In a rod actuator, this part holds a motor 32 mm above a ball screw and encloses the 6 mm wide belt between them, which is tensioned by pulling the motor up with 30 N; the motor can shift 0.5 mm up or down. Distances run rearward from the body's rear face: a round 29 mm bearing holder stands out 6.2 mm on the screw's axis, round which the body has four M3 threads on a 25.5 mm square; the holder's 24.6 mm nose reaches 7.7 mm, and the pulley on the screw's shaft, 18 mm over its flange, reaches 16.3 mm; two 3.2 mm switch grooves in the body's sides, 31.2 mm apart and 9.3 mm below the screw's axis, end at its rear face; the motor's face (22 mm pilot, four M2.5 on a 23 mm square) lies at 4 mm; the belt runs from 8.4 to 14.4 mm, its strands 12 mm apart inside; a flanged 12 x 4 mm bearing for the screw shaft's tail starts at 16.8 mm. A lid closes the rear at 16.5 mm with four M2.5 screws, 14.8 mm either side of both axes, and a 35 mm wide motor cover joins the front with two M2 screws; 5,000 a year.

The tail bearing lies behind the belt, yet must be held from the front wall. A bracket therefore rises from the floor between the strands, 8 mm wide at its foot, and ends in a 16 mm eye round the bearing. With the deep pocket around it, this shape would be slow to mill, so at 5,000 a year I die-cast it in A380.

The floor is 1.7 mm thick and the wall 1.5 mm at the rim. The spots for the two M2 heads thin it to 0.7 mm in the upper corners. The outer wall round the belt has 1° of draft and the main cores 3°. A domed opening under the eye lets the pulley in from the front as the housing goes on.

The 29 mm pilot bore, the 12 mm bearing seat and both mounting faces are milled in one setting, so that the shaft's bearings line up. The motor's holes are slots that allow 0.5 mm either way. They run out through the edge of its 2 mm pad, which also centres the cover.

The model, in CadQuery:

```python
"""Belt housing.

The screw's axis is z, with +z to the rear and +y up to the motor; z = 0 lies 6 mm behind the body's rear face.
Names that end in _X are stations from the body's front face.
"""

import math
import cadquery as cq

MOTOR_RISE = 32
LEAD_IN = 0.3
PITCH = {2: 0.4, 2.5: 0.45, 3: 0.5, 4: 0.7, 5: 0.8}
BODY_L = 168
RIB_PITCH = 25.5
FOOT_DROP = 18
SWITCH_D = 3.2
SWITCH_DROP = 9.3
PILOT_D = 29
TAIL = (6, 12, 4)
HOUSING_X, LID_X, CASE_W, CASE_R = 174, 184.5, 35, 3
HOUSING_L, NOSE_L, NOSE_TOP = LID_X - HOUSING_X, HOUSING_X - BODY_L, 16.3
CAST_DRAFT, CORE_DRAFT, CAST_R = 1, 3, 0.8
CAST_WALL, FLOOR_T = 1.5, 1.7
PAD_T, PAD_PLAY, PAD_CORNER, WINDOW_D, PILOT_DEPTH = 2, 0.2, 6.4, 25.2, 6.4
BRACKET_D, BRACKET_W, BRACKET_REACH, BRACKET_UNDER, BRACKET_TOP = 16, 8, 16.8, 10.8, 14
TENSION, MOTOR_SLOT_W, HOUSING_HOLE_D, SPOT_D = 0.5, 2.9, 3.4, 6
MOTOR_SPOT_D, MOTOR_SEAT = 5.5, 1.2
LID_PITCH = 29.6
LID_TAP = (2.5, 6.3)
RECESS_H = 7
RIM_W = CASE_W - 2 * HOUSING_L * math.tan(math.radians(CAST_DRAFT))
MOTOR_PITCH = 23
MOTOR_PILOT_D = 22
COVER_DROP = 15.5
COVER_TOP = CASE_W / 2
EXTENSION_WALL = 1.2
PORT_PITCH = 29.6
PORT_HOLE_D = 2.2
PORT_SPOT_D = 3.3
LID_SCREWS = [(side * LID_PITCH / 2, rise) for rise in (0, MOTOR_RISE) for side in (-1, 1)]
PORTS = [(side * PORT_PITCH / 2, MOTOR_RISE + PORT_PITCH / 2) for side in (-1, 1)]


def square(pitch, rise=0):
    """The four corners of a square hole pattern."""
    return [(a * pitch / 2, rise + b * pitch / 2) for a, b in ((-1, -1), (1, -1), (1, 1), (-1, 1))]


def slope(degrees):
    return math.tan(math.radians(degrees))


def tapped_hole(d, depth):
    """A blind thread with its tap drill, going down from z = 0."""
    core, deep = (d - PITCH[d]) / 2, depth + 2 * PITCH[d]
    return (
        cq.Workplane("XZ")
        .polyline([(0, 0), (0, -deep - core * slope(20)), (core, -deep), (core, -depth), (d / 2, -depth), (d / 2, 0)])
        .close()
        .revolve(360, (0, 0, 0), (0, 1, 0))
    )


def rounded(width, height, radius):
    return cq.Sketch().rect(width, height).vertices().fillet(radius)


def pocket_outline(inset=0):
    """The pocket's section about the middle of the case, inset from its mouth by the draft."""
    width = RIM_W - 2 * CAST_WALL - 2 * inset
    return (
        cq.Sketch()
        .rect(width, width + MOTOR_RISE)
        .rarray(CASE_W, MOTOR_RISE, 2, 2)
        .rect(CASE_W - WINDOW_D + 1.4 + 2 * inset, RECESS_H + 2 * inset, mode="s")
        .reset()
        .vertices("not (<X or >X)")
        .fillet(1.6 + inset)
        .reset()
        .vertices("<X or >X")
        .fillet(1.6 - inset)
        .reset()
    )


def window_core():
    """The domed room under the tail bearing's bracket, which the screw pulley enters from the front."""
    return (
        cq.Workplane("XY")
        .circle(WINDOW_D / 2)
        .extrude(BRACKET_UNDER, taper=CORE_DRAFT)
        .faces(">Z")
        .edges()
        .fillet(3.5)
    )


def motor_pad():
    """The motor's pad also centres the motor cover"""
    inset = EXTENSION_WALL + PAD_PLAY
    outline = (
        cq.Sketch()
        .rect(CASE_W - 2 * inset, COVER_DROP + COVER_TOP - 2 * inset)
        .vertices(">Y")
        .chamfer(PAD_CORNER)
        .reset()
        .vertices()
        .fillet(1)
        .reset()
    )
    pad = (
        cq.Workplane("XY", origin=(0, MOTOR_RISE + (COVER_TOP - COVER_DROP) / 2, 0))
        .placeSketch(outline)
        .extrude(-PAD_T, taper=CORE_DRAFT)
    )
    # The motor's slots run out through the pad's lower edge and its two cut corners
    for side in (-1, 1):
        for rise, turn in ((-MOTOR_PITCH / 2, 180), (MOTOR_PITCH / 2 + TENSION, -side * 45)):
            pad = pad.cut(
                cq.Workplane("XY", origin=(side * MOTOR_PITCH / 2, MOTOR_RISE + rise, 0))
                .transformed(rotate=(0, 0, turn))
                .center(0, PAD_CORNER / 2)
                .rect(MOTOR_SLOT_W, PAD_CORNER)
                .extrude(-PAD_T, taper=-CORE_DRAFT)
            )
    return pad


pocket_depth = HOUSING_L - FLOOR_T
pocket = (
    cq.Workplane("XY", origin=(0, MOTOR_RISE / 2, HOUSING_L))
    .placeSketch(
        pocket_outline(),
        pocket_outline(pocket_depth * slope(CORE_DRAFT)).moved(cq.Location(cq.Vector(0, 0, -pocket_depth))),
    )
    .loft(ruled=True)
    .faces("<Z")
    .edges()
    .fillet(CAST_R)
)

bracket = (
    cq.Workplane("XY", origin=(0, BRACKET_REACH / 2, FLOOR_T))
    .rect(BRACKET_W, BRACKET_REACH)
    .extrude(BRACKET_TOP - FLOOR_T, taper=2)
    .faces(">Z")
    .edges(">Y")
    .fillet(7)
    .union(
        cq.Workplane("XY", origin=(0, 0, BRACKET_TOP))
        .circle(BRACKET_D / 2)
        .extrude(BRACKET_UNDER - BRACKET_TOP, taper=-CORE_DRAFT)
    )
)

nose = (
    cq.Workplane("XY", origin=(0, (NOSE_TOP - FOOT_DROP) / 2, 0))
    .placeSketch(rounded(CASE_W, NOSE_TOP + FOOT_DROP, CASE_R))
    .extrude(-NOSE_L, taper=2)
)

housing = (
    cq.Workplane("XY", origin=(0, MOTOR_RISE / 2, 0))
    .placeSketch(rounded(CASE_W, CASE_W + MOTOR_RISE, CASE_R))
    .extrude(HOUSING_L, taper=CAST_DRAFT)
    .union(nose)
    .union(motor_pad())
    .cut(pocket)
    .union(bracket)
    .cut(window_core())
)

# Slots let the motor rise to tension the belt
slot_reach = FLOOR_T + PAD_T + 1
for reach in (slot_reach, -slot_reach):
    housing = housing.cut(
        cq.Workplane("XY", origin=(0, MOTOR_RISE, FLOOR_T))
        .slot2D(2 * TENSION + MOTOR_PILOT_D + 0.2, MOTOR_PILOT_D + 0.2, 90)
        .pushPoints(square(MOTOR_PITCH))
        .slot2D(2 * TENSION + MOTOR_SLOT_W, MOTOR_SLOT_W, 90)
        .extrude(reach, taper=-CORE_DRAFT)
    )

housing = housing.cut(
    cq.Workplane("XY", origin=(0, 0, FLOOR_T))
    .pushPoints(square(RIB_PITCH))
    .circle(HOUSING_HOLE_D / 2)
    .extrude(-FLOOR_T - NOSE_L - 1, taper=-2)
)

# The switch grooves run out in the nose
housing = housing.cut(
    cq.Workplane("XY", origin=(0, -SWITCH_DROP, -NOSE_L - 1))
    .rarray(CASE_W + 2, 1, 2, 1)
    .slot2D(8, SWITCH_D)
    .extrude(NOSE_L, taper=2)
    .faces(">Z")
    .edges()
    .fillet(1.2)
)

# Pilot and tail bearing seat, with their lead-ins
pilot_r, tail_r, pilot_end = PILOT_D / 2, TAIL[1] / 2, PILOT_DEPTH - NOSE_L
housing = housing.cut(
    cq.Workplane("XZ")
    .polyline(
        [
            (0, -NOSE_L),
            (pilot_r + LEAD_IN, -NOSE_L),
            (pilot_r, -NOSE_L + LEAD_IN),
            (pilot_r, pilot_end),
            (tail_r, pilot_end),
            (tail_r, BRACKET_TOP - LEAD_IN),
            (tail_r + LEAD_IN, BRACKET_TOP),
            (0, BRACKET_TOP),
        ]
    )
    .close()
    .revolve(360, (0, 0, 0), (0, 1, 0))
)

for x, y in LID_SCREWS:
    housing = housing.cut(tapped_hole(*LID_TAP).translate((x, y, HOUSING_L)))

housing = (
    housing.copyWorkplane(cq.Workplane("XY", origin=(0, 0, HOUSING_L)))
    .pushPoints(square(RIB_PITCH))
    .hole(SPOT_D, HOUSING_L - FLOOR_T)
    .pushPoints(PORTS)
    .cboreHole(PORT_HOLE_D, PORT_SPOT_D, HOUSING_L - FLOOR_T)
    .pushPoints(square(MOTOR_PITCH, MOTOR_RISE))
    .hole(MOTOR_SPOT_D, HOUSING_L - MOTOR_SEAT)
)

result = housing
```
